- Three of these hold a circuit breaker's poles together; 12,000 are needed a year.
- Each passes through three moulded poles, in bores of 10.2. The stack is 378 wide, but mouldings vary and it may come out 2.4 wider or narrower.
- A steel side plate lies on each end of the stack. It must always be drawn tight against the poles.
- An M6 screw enters through each plate, on the rod's axis. Its tip ends 13 inside the stack's face.
- In a short circuit of 105 kA peak, each of an outer pole's two terminals is pushed outward with 2.4 kN. Allow for all 4.8 kN on one rod.
- The rod is earthed through the plates.

If the rod were longer than the stack, the screws would clamp the plates to the rod and leave the poles loose. The narrowest stack is 375.6, so the rod is 375 long and every stack is drawn tight.

It is 10 mm bright bar, which slides through the 10.2 bores with no turning along its length. The lathe only faces, chamfers and taps the ends. Free-cutting steel suits that work, and zinc plating protects it.

The M6 threads are 16 deep. In a stack of nominal width a centred rod ends 1.5 inside the face, so the screw engages 11.5 mm and has 4.5 mm to spare before the bottom. In the widest stack, with the rod pushed to the far side, it still engages 7.6 mm.

The tapped end is the weakest section: a 10 mm bar with a 6 mm hole leaves 50 mm². The full 4.8 kN gives 96 MPa there.

The model, in build123d:

```python
"""Tie rod. Shorter than the stack of poles, so that its screws draw the side plates onto the shells, thick or thin"""

from build123d import *

O = (0, 0)
RIGHT = (1, 0, 0)
REAR = (0, 1, 0)
SIDES = (-1, 1)
CUT = Mode.SUBTRACT
HALF_WIDTH = 192
SIDE_T = 3
SIDE_IN = HALF_WIDTH - SIDE_T
TIE_D = 10
TIE_THREAD = 16
TIE_DRAW = 1.5


def side(x=0, origin=O):
    """A side view at x. The point named origin becomes the piece's own."""
    return Plane((x, -origin[0], -origin[1]), x_dir=REAR, z_dir=RIGHT)


def outline(*corners, mode=Mode.ADD):
    """A polygon in the open sketch; a corner's third number is its radius."""
    if sum(a[0] * b[1] - a[1] * b[0] for a, b in zip(corners, corners[1:] + corners[:1])) < 0:
        corners = corners[::-1]
    face = Face(Wire.make_polygon([c[:2] for c in corners]))
    for c in corners:
        if len(c) > 2:
            face = face.fillet_2d(c[2], [face.vertices().sort_by_distance((c[0], c[1], 0))[0]])
    add(face, mode=mode)


def discs(d, *centres, mode=Mode.ADD):
    with Locations(*centres):
        Circle(d / 2, mode=mode)


def raised(sketch, plane, depth, draft=0, mode=Mode.ADD):
    """Extrudes a sketch from its plane; with draft, its walls lean in."""
    bodies = [Solid.extrude(face, plane.z_dir * depth) for face in sketch.faces()]
    if draft:
        bodies = [b.draft([f for f in b.faces() if abs(f.normal_at().dot(plane.z_dir)) < 0.5], plane, draft if depth > 0 else -draft) for b in bodies]
    add(bodies, mode=mode)


def bosses(plane, d, centres, depth, draft=0, mode=Mode.ADD):
    with BuildSketch(plane) as sketch:
        discs(d, *centres)
    raised(sketch.sketch, plane, depth, draft, mode)


def holes(plane, d, centres, depth, draft=0):
    bosses(plane, d, centres, depth, draft, CUT)


def turned(start, *steps, edge=0.4):
    """A shaft along x from start; each step is a diameter and the x at which it ends. Both ends are chamfered, and a cone leads up to a press seat."""
    corners, x = [], start
    for before, (d, end), after in zip(steps[:1] + steps, steps, steps[1:] + steps[-1:]):
        corners += [(x + (0 < before[0] - d < 0.5), d / 2), (end - (0 < after[0] - d < 0.5), d / 2)]
        x = end
    first, last = corners[0][1], corners[-1][1]
    with BuildSketch() as sketch:
        outline((start, 0), (start, first - edge), (start + edge, first), *corners[1:-1], (x - edge, last), (x, last - edge), (x, 0))
    revolve(sketch.sketch, Axis.X)


def turned_both_ways(*steps):
    """The same from the middle outward, alike at both ends."""
    turned(-steps[-1][1], *[(d, -inner[1]) for (d, _), inner in zip(steps[:0:-1], steps[-2::-1])], *steps)


half = SIDE_IN - TIE_DRAW

with BuildPart() as p:
    turned_both_ways((TIE_D, half))
    for s in SIDES:
        holes(side(s * half), 6, [O], -s * TIE_THREAD)  # M6

result = p.part
```
